Wires pass through the middle of a robot joint in a tube that turns with the slow output, while the motor's hollow shaft spins round it. The tube also carries the output's position ring to the rear. Distances run rearward from the tube's front end.

- 0 to 21 mm: held without play in the output hub's 20 H7 bore.
- 50 to 54 mm: a lip seal for a 24 mm shaft runs on it, keeping gear grease in. The seal is slid on from the rear, and spins at up to 2700 rpm.
- 175 to 179 mm: ball bearing, 20 mm bore, in a fixed plate. It must allow small changes in length.
- 179 to 187 mm: position ring, 20 mm bore, held by a set screw.
- The motor shaft's bore is 32 mm.
- Inside lies a plastic sleeve of 17.9 mm with the wires.
- Load: seal friction only. 120 a year.

The sleeve asks for an 18 mm bore and the seal for 24 mm outside. Seamless tube of 24 x 3 has these sizes, but leaves nothing to grind off the seal's track, and its drawn bore may be too tight for a sleeve with 0.1 mm of play. So the part starts as seamless tube of 25 x 4. It is faced to 187 mm, bored to 18 mm and turned outside, with 0.3 mm left where it is ground. In the motor shaft's 32 mm bore it runs with 4 mm of air all round.

The front seat is 20.04 mm in diameter and 21 mm long, a press fit in the hub, and the step to 24 mm stops it at the right depth. The rear journal is 19.99 mm, so it slides in the ball bearing and takes up changes in length. It is 13 mm long and carries bearing and position ring together. Its shoulder stays 1 mm clear of the bearing. Only 1 mm of wall is left under both seats. Seal friction hardly loads it, but the press fit squeezes the front one, with about 0.04 / 20 x 210,000 = 420 MPa. Quenched and tempered 42CrMo4 yields above 700 MPa, so the tube is used in that state.

At 2700 rpm the seal's lip runs at 3.4 m/s, so its track is ground, as are both seats. A lip seal also wants a track of at least 45 HRC. 42CrMo4 can be hardened to that and mild steel can't, so the track is induction-hardened from 47 to 57 mm before it is ground to size.

The seal's lip is about a millimetre tighter than the tube, so it opens to about 23 mm before it is stretched. A plain chamfer of 0.3 mm on the rear shoulder would only start at 23.4 mm, and the lip would catch on its edge and be damaged on the way in. So that shoulder has a smooth lead-in of 20 degrees to the axis, from 24 down to 21.5 mm in diameter and 3.4 mm long.

The model, in CadQuery:

```python
"""Large cable tube. Its front end lies at z = -18, and the brief's distances run from there toward -z."""

import cadquery as cq

LEAD_IN = 0.3
SLIP_PLAY = 0.02
HUB_TIGHT = 0.04
SEAL_LEAD_DROP, SEAL_LEAD_LONG = 2.5, 3.4  # in diameter and along the axis, so 20 degrees: the seal's lip slides on over the rear shoulder

ROLLER_RECESS = 1
WAVE_WASHER_GAP = 2
SHIELD_THICK = 7
ENCODER_THICK, ENCODER_GAP = 5, 3
CARRIER_THICK = 4

hub = 12
roller_width = 22
gear_length = 58
motor_length = 44
ball_width = 7
brake_width = 19
tube_d, tube_bore = 24, 18
journal = 20

# z runs toward the output and is 0 at the housing's seam
z_roller = -ROLLER_RECESS - roller_width
z_boss = z_roller - hub
z_gear = z_boss - gear_length
z_floor = z_gear - 2 * ball_width - WAVE_WASHER_GAP
z_stator = z_floor - 1
z_shield = z_stator - motor_length - 4
z_brake = z_shield - SHIELD_THICK
z_ring = z_brake - brake_width - 1
z_carrier = z_ring - ENCODER_THICK - ENCODER_GAP - CARRIER_THICK
z_tube = z_carrier - ENCODER_GAP - ENCODER_THICK


def cable_tube():
    """Pressed into the hub up to a shoulder; a seal runs on its middle, and its rear end slides in a ball bearing."""
    front = z_roller + 5
    seat, end = journal + HUB_TIGHT, journal - SLIP_PLAY / 2
    z_hub, z_end = z_boss - 4, z_carrier + CARRIER_THICK + 1
    profile = [
        (tube_bore, front),
        (seat, front),
        (seat, z_hub),
        (tube_d, z_hub),
        (tube_d, z_end + SEAL_LEAD_LONG),
        (tube_d - SEAL_LEAD_DROP, z_end),
        (end, z_end),
        (end, z_tube),
        (tube_bore, z_tube),
    ]
    body = (
        cq.Workplane("XZ")
        .polyline([(d / 2, z) for d, z in profile])
        .close()
        .revolve(360, (0, 0, 0), (0, 1, 0))
    )
    # both ends, inside and out, then the front shoulder
    body = body.faces("<Z or >Z").edges("%CIRCLE").chamfer(LEAD_IN)
    return body.edges(cq.selectors.RadiusNthSelector(-1)).edges(">Z").chamfer(LEAD_IN)


result = cable_tube()
```
